We need a small cutting blade for a robotic mower, three to a machine, so 45,000 a year before spares. The owner changes them.

Each blade swings freely on a shoulder screw, 85 mm from the axis of a disc that is 190 mm across and turns at 2,500 rpm. The shoulder is 5.5 mm in diameter and 1.6 mm long, under a 9 mm head. Spin alone holds the blade out.

Together they should cut a circle of about 220 mm. When a blade meets a stone or a foot it must fold back, practically inside the disc's edge, and bring as little mass to the blow as we can manage. It works in wet grass with some grit, and should give the owner a second cutting edge before it's thrown away.

Light and hard is what matters. The blade is 35 x 18 x 0.6 mm and weighs 2.6 g. At 2,500 rpm it pulls on its screw with 0.0026 x 262² x 0.092 = 16 N. Beside the hole there are 12.2 x 0.6 = 7.3 mm² of steel, or 6.3 mm² after grinding, so the stress is about 2.6 MPa, and thickness isn't set by strength.

The hole is 5.8 mm, loose on the shoulder, and the shoulder leaves 1 mm of play along the screw, so grass juice won't lock it. It sits off centre: 24.5 mm to the tip gives the 220 mm circle, and 10.5 mm to the tail keeps the blade within about 1 mm of the disc's edge once it is folded right back. On the way there, at about 140 degrees, a corner of the tail stands out by nearly 4 mm. That isn't practically inside, and the corner is sharp, so the square tail drawn below must be rounded to a radius of 10.5 mm about the hole. It then reaches 85 + 10.5 = 95.5 mm from the axis, 0.5 mm beyond the disc, at any angle.

It is pierced and sheared from C45 strip, hardened to 52 HRC, then ground at 20 degrees along both long sides. Turned over, it cuts with the other edge.

CAD program (CadQuery, mm):

```python
"""Blade."""

import math
import cadquery as cq

BLADE = (35, 18, 0.6)
BLADE_TIP = 24.5


def tan(degrees):
    return math.tan(math.radians(degrees))


length, width, t = BLADE
top = width / 2 - t / tan(20)  # ground edges
blade = (
    cq.Workplane("YZ")
    .workplane(offset=BLADE_TIP - length)
    .polyline([(-width / 2, 0), (width / 2, 0), (top, t), (-top, t)])
    .close()
    .extrude(length)
    .cut(cq.Workplane("XY").circle(2.9).extrude(t))
)

result = blade
```
